Every cable and hose enters our robot through one panel at the back of its cast base. Datum is the panel's centre, x across, y up.

The base offers a face 380 × 188 mm with an opening 330 × 140, and M6 threads at x 0 and ±176, y ±82. A 2 mm gasket lies between. Outside sit two upright heavy-duty sockets: power at x −125 (insert 34 × 111, M4 screws 32 × 130 apart) and encoders at x −55 (insert 34 × 64, screws 32 × 83 apart). Two M20 unions sit at x 5, y ±30. Inside, four M3 standoffs with 4 mm studs, at x 48 and 148, y ±45, hold a circuit board, whose cable screens must earth through them.

Plugs are pulled by hand. IP54; 600 a year.

The panel is flat and sees only hand loads, so I laser-cut it from mild steel sheet.

The threads set the thickness. At 4 mm an M4 screw gets 4 / 0.7 = 5.7 turns and the standoffs' studs are fully engaged, so all threads are tapped straight into the sheet and no loose nuts are needed behind the sockets.

The outline is 372 × 184 mm, just inside the base's face. The socket windows are 36 × 113 and 36 × 66, which leaves 1 mm round each insert and 6.5 mm of metal between a window's end and the nearest M4 thread. The unions get 20.4 mm holes and the M6 screws 6.6 mm.

The finish is zinc plating. Paint would insulate the standoffs, and the cable screens would lose their earth.

CAD program (CadQuery, mm):

```python
"""Connector plate."""

import cadquery as cq

T = 4
PANEL_OUTLINE, PANEL_HOLES = (372, 184), [(x, y) for x in (-176, 0, 176) for y in (-82, 82)]
SOCKETS, SOCKET_PITCH = [-125, -55], (130, 83)  # motor power in size 24B and encoders in size 10B, so that their plugs can't be swapped
SOCKET_SCREWS = [(s + x, way * pitch / 2) for s, pitch in zip(SOCKETS, SOCKET_PITCH) for x in (-16, 16) for way in (-1, 1)]
BOARD_X = 98
BOARD_HOLES = [(BOARD_X + x, y) for x in (-50, 50) for y in (-45, 45)]

plate = (
    cq.Workplane("XY")
    .box(*PANEL_OUTLINE, T, centered=(True, True, False))
    .faces(">Z")
    .workplane(origin=(0, 0, T))
    .pushPoints(PANEL_HOLES)
    .hole(6.6)
    .pushPoints([(5, 30), (5, -30)])
    .hole(20.4)
)

for x, pitch in zip(SOCKETS, SOCKET_PITCH):
    plate = plate.pushPoints([(x, 0)]).rect(36, pitch - 17).cutThruAll()

# tapped through, M4 for the sockets and M3 for the board
result = plate.pushPoints(SOCKET_SCREWS).hole(4).pushPoints(BOARD_HOLES).hole(3)
```
